- Sits in the mouth of a toy air pump's barrel, guides the sliding tube and ends its stroke.
- Barrel: 38 mm outside, 35 mm bore, square front end with a short lead-in cone. Distances count rearward from that end.
- Sliding tube: 31 mm outside, moved by hand, dry.
- The shoulder of the piston behind it must stop 48 mm in.
- The launcher's grip holds the barrel lengthwise by this part: it has a groove 42 mm across and 2.2 mm wide, directly in front of the barrel's end. The barrel turns in the grip.
- Force along the barrel: up to 115 N, either way.
- Air ahead of the piston must get out as the slide is drawn.
- Yearly need: 200,000.

One sleeve can do all three jobs. It reaches 48 mm into the barrel, so its inner end is the piston's stop, and that length also keeps the sliding tube straight.

It is moulded in ABS, with a wall of about 1.2 mm. The bore is 31.4 mm at the inner end and opens toward the front by draft. That leaves a gap of at least 0.2 mm round the tube, about 20 mm² in all, through which the air ahead of the piston escapes.

Outside, the sleeve is 34.8 mm at the mouth, which leaves 0.1 mm a side for cement in the barrel. Even over the first 10 mm, 115 N is only 0.1 MPa in shear.

A flange 41.6 mm across and 2 mm thick lies against the barrel's end and runs in the grip's groove with 0.2 mm of end play. It passes the pumping force to the grip and still lets the barrel turn.

CAD program (OpenSCAD, mm):

```openscad
// Guide collar. Guides the inner tube and ends the stroke.
// It lies along X, which runs rearward; the barrel's front end is at x = 7.

$fn = 96;

WALL = 2;
STROKE = 120;
INNER_D = 31;
OUTER_D = 38;
TUBE_WALL = 1.5;
INNER_X = [-85, 175];
OUTER_X = [7, 187];
CEMENT = 0.1;  // room on each side of a cemented tube, which is sized to +/- 0.1 as it is extruded

seat = OUTER_X[0];
end = INNER_X[1] - STROKE;
bore = INNER_D / 2 + 0.2;
fit = OUTER_D / 2 - TUBE_WALL - CEMENT;
taper = (end - seat) * tan(0.55);
fillet = 0.7;

// Profile (radius, place along the axis), with the inner corner at the seat rounded.
module profile() {
    offset(r = -fillet) offset(delta = fillet)
        polygon([
            [bore + taper, seat - WALL],
            [OUTER_D / 2 + 1.8, seat - WALL],
            [OUTER_D / 2 + 1.8, seat],
            [fit, seat],
            [fit - taper, end - 0.4],
            [fit - taper - 0.3, end],
            [bore, end]
        ]);
}

module collar() {
    rotate([0, 90, 0])
        rotate_extrude()
            profile();
}

collar();
```
